One jaw of a log grapple is swung by a link, and this lever takes part of the link's pull into the jaw's welded spine; 200 a year, outdoors. With the jaw open and the 45 mm pivot pin as datum, the 50 mm link pin lies 56.4 mm outward and 77.7 down, and the spine is a 48 mm tube 80 outward and 9 up, from which a 48 mm deep box stiffener with 18 mm nose corners runs outward, 20° downward, to 110 from the tube's centre. Along the pins there are 24 mm between the moving link and a fixed boss, and if this jaw alone is caught the lever's share of the pull is about 77 kN.

The pull has to reach the spine as torque, so the seam to the spine matters as much as the plate. The lever straddles the tube with 11.5 mm of metal round it, then runs on under the stiffener as a toe, to about 90 mm from the tube's centre. That gives a long seam well away from the tube's axis.

In the 24 mm gap I use 20 mm plate, with 1 mm to the link and 3 to the boss. The lobe round the link pin has a radius of 43, leaving 18 mm each side: 77,000 / (2 × 18 × 20) = 107 MPa.

The plate is laser-cut from 450 HB wear steel, which resists the pins' pressure and rubbing logs but needs preheat. The slot is 49 mm wide, with 0.5 mm of clearance a side round the tube and along the stiffener. Laser cutting holds 20 mm plate to about ±0.3 mm and a hot-finished tube can be 0.5 mm oversize, so with only 0.15 mm a side a 48.0 mm slot might meet a 48.5 mm tube. The 49 mm slot comes out at 48.7 mm or more and still goes over; the welds bridge the gap. Both pin holes are bored after welding, in line with the jaw's other plates.

CAD program (build123d, mm):

```python
"""Link lever."""

import math
from build123d import *

def polar(radius, angle):
    return radius * math.cos(math.radians(angle)), radius * math.sin(math.radians(angle))


CRANK = 96  # from the pivot pin to the link pin; the grapple's other jaw has the same, so that both close in step
LINK_ANGLE = -54
LINK_AT = polar(CRANK, LINK_ANGLE)
PIVOT_D = 45
LINK_D = 50
LEAD = 1  # lead-in chamfer of bores and pins
SLIP = 0.5  # gap a side where the spine passes through: takes up the spread of laser-cut plate and rolled tube
TUBE_AT = (80, 9)
TUBE_D = 48
STIFFENER_CORNER, STIFFENER_REACH, STIFFENER_ANGLE = 18, 110, -20
LEVER_T = 20
LEVER_RING_R = 36
LEVER_HUB_R = 35
LEVER_LOBE_R = 43
WAIST_R = 35
TOE_AT, TOE_DEPTH = 80, 10  # the link lever runs on under the stiffener, so that a long seam takes its torque
NOSE_GAP = 1


def outline(nodes):
    """A sketch whose edge runs anticlockwise round circles (x, y, r): r > 0 bulges, r < 0 is a hollow, (x, y) is a corner.
    A bare number is a hollow blend of that radius between its neighbours."""
    rings = [n if not isinstance(n, tuple) else (Vector(*n[:2]), n[2] if len(n) > 2 else 0) for n in nodes]
    for k, blend in enumerate(rings):
        if not isinstance(blend, tuple):
            (a, ra), (b, rb) = rings[k - 1], rings[(k + 1) % len(rings)]
            span = (b - a).length
            turn = math.degrees(math.acos(((ra + blend) ** 2 + span**2 - (rb + blend) ** 2) / (2 * (ra + blend) * span)))
            rings[k] = (a + (b - a).normalized().rotate(Axis.Z, -turn) * (ra + blend), -blend)
    runs = []
    for (a, ra), (b, rb) in zip(rings, rings[1:] + rings[:1]):
        lean = (ra - rb) / (b - a).length
        lean = math.copysign(1, lean) if abs(lean) > 1 - 1e-9 else lean
        out = (b - a).normalized().rotate(Axis.Z, -math.degrees(math.acos(lean)))
        runs.append((a + out * ra, b + out * rb, out))
    with BuildSketch() as sketch:
        with BuildLine():
            for k, (centre, r) in enumerate(rings):
                (_, arrive, before), (leave, reach, after) = runs[k - 1], runs[k]
                if r:
                    TangentArc(arrive, leave, tangent=before.rotate(Axis.Z, 90))
                if (reach - leave).length > 1e-6:
                    Line(leave, reach)
        make_face()
    return sketch.sketch


def bore_edges(part, d):
    return [e for e in part.edges().filter_by(GeomType.CIRCLE) if abs(e.radius - d / 2) < 1e-4]


RING_NODE, HUB_NODE = (*TUBE_AT, LEVER_RING_R), (0, 0, LEVER_HUB_R)


def spine_node(along, across=0, r=0):
    """A node of an outline, placed from the tube's centre along the stiffener and across it."""
    at = Vector(TUBE_AT) + Vector(along, across).rotate(Axis.Z, STIFFENER_ANGLE)
    return at.X, at.Y, r


LINK_CRANK, SLOT_NODE = [RING_NODE, WAIST_R, HUB_NODE, (*LINK_AT, LEVER_LOBE_R)], spine_node(TUBE_D)
LINK_LEVER = [*LINK_CRANK, WAIST_R, spine_node(TOE_AT, -TUBE_D / 2, TOE_DEPTH), SLOT_NODE]
nodes = LINK_LEVER
thickness = LEVER_T
crank = (LINK_AT, LINK_D)

pins = [((0, 0), PIVOT_D), *([crank] if crank else [])]
with BuildSketch() as slot:
    Rectangle(STIFFENER_REACH + NOSE_GAP, TUBE_D + 2 * SLIP, align=(Align.MIN, Align.CENTER))
    fillet(slot.vertices().group_by(Axis.X)[-1], STIFFENER_CORNER)
    Circle(TUBE_D / 2 + SLIP)
with BuildPart() as part:
    with BuildSketch():
        add(outline(nodes))
        with Locations(Pos(*TUBE_AT) * Rot(0, 0, STIFFENER_ANGLE)):
            add(slot.sketch, mode=Mode.SUBTRACT)
        for at, d in pins:
            with Locations(at):
                Circle(d / 2, mode=Mode.SUBTRACT)
    extrude(amount=thickness)
    chamfer([e for _, d in pins for e in bore_edges(part, d) if e.center().Z > 0], LEAD)

result = part.part
```
